Once its two screws are out, the cover inside an upturned cap has no edge that a fingernail can reach. Give the teacher something to pull.

All sizes are from the cap's axis and the table it stands on. The cover has an upright face at radius 12.6 mm, 7 wide, from 6.2 down to 3.2 above the table. The cap's thread comes in to radius 13.5. The rim runs from radius 14.2 to 15.9 and stands 0.2 above the table on small feet, which leave a gap about 14 wide here. The cap must still stand level, and as little as possible should show outside. One a product, 20,000 a year.

A soft strip can follow the way out that a rigid tab could not: down the upright face, round a corner and under the rim. It is cloth tape, cut on a steel-rule die and folded once with a 0.3 mm inside radius.

Its thickness of 0.2 mm just fills the gap under the rim, so the cap stays on its feet. Its width of 7 mm matches the face and gives 3 x 7 = 21 mm² of adhesive. At that width its corners still pass the thread by 0.2 mm.

Only the upper end is sticky; the rest must not cling to table or rim. The tail narrows to an off-centre point at radius 17.3 mm, so just a small corner, 1.4 mm long, shows outside for finger and thumb to find.

The part in build123d (millimetres):

```python
"""Pull tape. Lifts the chassis out of the green cap. Only its upper end is sticky, and lies on the chassis' lug; the tail lies under the rim."""

from build123d import *

GREEN_H = 11.6
GREEN_TOP = 1.2
STUB_H = 0.2
CELL_H = 3.2
PLATE_T = 1
CELL_GAP = 0.2
LUG_AT = 12.6
TAPE_W, TAPE_T, TAPE_R = 7, 0.2, 0.3
TAB_TAIL = ((15.2, -TAPE_W / 2), (17.2, -1.7), (15.2, TAPE_W / 2))  # the pointed end under the rim
CEILING = STUB_H + GREEN_H - GREEN_TOP
CHASSIS_Z = CEILING - CELL_H - CELL_GAP

outer, top, tail = LUG_AT + TAPE_T, CHASSIS_Z - PLATE_T, TAB_TAIL[1][0]
with BuildPart() as tape:
    with BuildSketch(Plane.XZ) as section:
        Polygon((LUG_AT, top), (LUG_AT, 0), (tail, 0), (tail, TAPE_T), (outer, TAPE_T), (outer, top), align=None)
        for corner, radius in (((outer, TAPE_T), TAPE_R), ((LUG_AT, 0), TAPE_R + TAPE_T)):
            fillet(section.vertices().sort_by_distance(corner)[0], radius)
    extrude(amount=TAPE_W / 2, both=True)
    with BuildSketch():
        Polygon((0, -TAPE_W / 2), *TAB_TAIL, (0, TAPE_W / 2), align=None)
    extrude(amount=GREEN_H, mode=Mode.INTERSECT)

result = tape.part
```
